Design the piece that carries the paint knob at the back of a spray gun, 30,000 a year. Taking the gun's flat rear face as datum, it enters an M12 x 1 thread 9 mm deep in aluminium, and the knob, with its own M12 x 1 thread 9 mm long, runs on it with its mouth between 3.3 and 6.5 mm behind the face. Through it pass a 6.8 mm spring and, when the needle is taken out for cleaning, a 7.2 mm collar. The spring pushes back on the knob with 25 to 30 N, a hard grab on the trigger with 950 N, and the piece is in the painter's sight and gets splashed with thinner.

Both neighbours have M12 x 1 threads, so this is a double-ended bush with a hexagon between. I turn it from 14 mm hexagon brass bar, which cuts fast and runs well against the knob, and chrome it.

The front thread is 8 mm long, so it can't bottom in the 9 mm hole before the hexagon seats. The hexagon is only 2.5 mm thick, which leaves 0.8 mm of air to the knob when it is screwed fully in. The rear end reaches 11.5 mm behind the face and keeps about 4 mm of full thread engaged at the knob's outer setting.

A 7.5 mm bore lets the needle come out with its collar while the bush stays put. The weakest section is the thread relief, 10.5 mm over 7.5 mm: 950 N / 42.4 mm² = 22.4 MPa.

The part in FreeCAD (millimetres):

```python
"""Adjuster bush."""

import math
import FreeCAD as App
import Part
from FreeCAD import Vector

M12 = (12, 1)


def male(thread, tip, shoulder):
    """Corners of an outside thread, with a chamfer at its tip and a relief at its shoulder."""
    d, pitch = thread
    way = 1 if shoulder > tip else -1
    root, end = round(d - 1.5 * pitch, 1), shoulder - way * round(1.55 * pitch, 1)
    return [(root, tip), (d, tip + way * (d - root) / 2), (d, end), (root, end), (root, shoulder)][::way]


def flats(across, z0, z1):
    """Corners of a length of hexagon bar, chamfered at 30 degrees."""
    return [(across - 0.4, z0), (1.2 * across, z0 + 0.07 * across), (1.2 * across, z1 - 0.07 * across), (across - 0.4, z1)]


bore = 7.5
hexagon = 14
outside = [*male(M12, -8, 0), *flats(hexagon, 0, 2.5), *male(M12, 11.5, 2.5)]

points = [Vector(d / 2, 0, z) for d, z in [(bore, -8), *outside, (bore, 11.5)]]
profile = Part.Face(Part.makePolygon(points + points[:1]))
turned = profile.revolve(Vector(0, 0, 0), Vector(0, 0, 1), 360)

radius = hexagon / 2 / math.cos(math.radians(30))
corners = [
    Vector(radius * math.cos(math.radians(60 * i)), radius * math.sin(math.radians(60 * i)), -50)
    for i in range(6)
]
bar = Part.Face(Part.makePolygon(corners + corners[:1])).extrude(Vector(0, 0, 100))

result = turned.common(bar)
Part.show(result)
```
